This part holds the front end of a horizontal rail against a corner post's hub, at sill height in a cloth-walled shelter.

The rail is 19 mm square with corners rounded to 2.4 mm. It meets the hub square on, its end 1 mm from the hub's face, which is 22 mm wide and centred on the rail. The hub's corners are rounded to 2.4 mm, so the face is flat over its middle 17.2 mm. An upright M6 bolt crosses the rail 25 mm from that face. The hub must be able to come onto the rail from the front or from the wall's outer side, since the rail's other end is already in a deep socket.

Wall cloth is stretched past the outer side, so nothing may stand more than 11 mm outward from the rail's axis. Wind pushes the rail's end inward with 160 N. The part is fixed to the hub for good and lives outdoors. Yearly need: 3,000.

A closed socket would only let the hub come on endways. This is a channel, open toward the inside of the shelter, so the hub can also close over the rail from the wall's outer side.

It is 1.5 mm mild steel, S235. The jaws stand 19.8 mm apart, which gives 0.8 mm over the rail before coating. The back's outer face is exactly 11 mm from the rail's axis, flush with the hub, so the cloth runs past without a step. The back's end lies over the hub's rounded corner, 0.2 to 2.4 mm clear of it, and the cloth bridges that groove. So the jaws alone are welded, along the hub's flat: 160 N at 25 mm is 4 N·m, which puts 47 MPa on two welds 16 mm long with a 1 mm throat, little for S235.

The channel is 45 mm long. A 6.6 mm hole through both jaws sits 25 mm from the hub, its centre 20 mm from the free end. Wind pushes the rail toward the open side, so the bolt holds it: 160 N over two 1.5 mm jaws is 9 MPa of bearing.

At 3,000 a year the blank is laser cut, then pressed to shape in a simple U die, tumbled, welded to the hub and powder coated.

CAD program (FreeCAD, mm):

```python
"""Rail bracket. A channel, open toward +y, the inside of the shelter.

The origin is on the rail's axis, at the middle of the bracket's length; the hub's face is at x = -22.5.
"""

import FreeCAD as App
import Part
from FreeCAD import Vector

POLE = 19
HUB = 22
THIN = 1.5
FIT = 0.8  # of a bent piece over a tube, before both are coated
BOLT_HOLE = 6.6
BRACKET, BRACKET_HEIGHT, BRACKET_BOLT = 45, POLE + 2 * THIN + FIT, 25

back = THIN - POLE / 2  # centre of the bends, which have an inner radius of THIN
outside, inside = back - 2 * THIN, back - THIN


def rounded_box(y, height, radius):
    """A box from y to the open side, with its two long edges at y rounded."""
    box = Part.makeBox(BRACKET, HUB / 2 - y, height, Vector(-BRACKET / 2, y, -height / 2))
    edges = [e for e in box.Edges if e.CenterOfMass.y < y + 0.01 and e.BoundBox.XLength > 1]
    return box.makeFillet(radius, edges)


channel = rounded_box(outside, BRACKET_HEIGHT, 2 * THIN)
cavity = rounded_box(inside, BRACKET_HEIGHT - 2 * THIN, THIN)
bolt_hole = Part.makeCylinder(
    BOLT_HOLE / 2, 2 * BRACKET_HEIGHT, Vector(BRACKET_BOLT - BRACKET / 2, 0, -BRACKET_HEIGHT)
)
bracket = channel.cut(cavity).cut(bolt_hole)

result = bracket
Part.show(result)
```
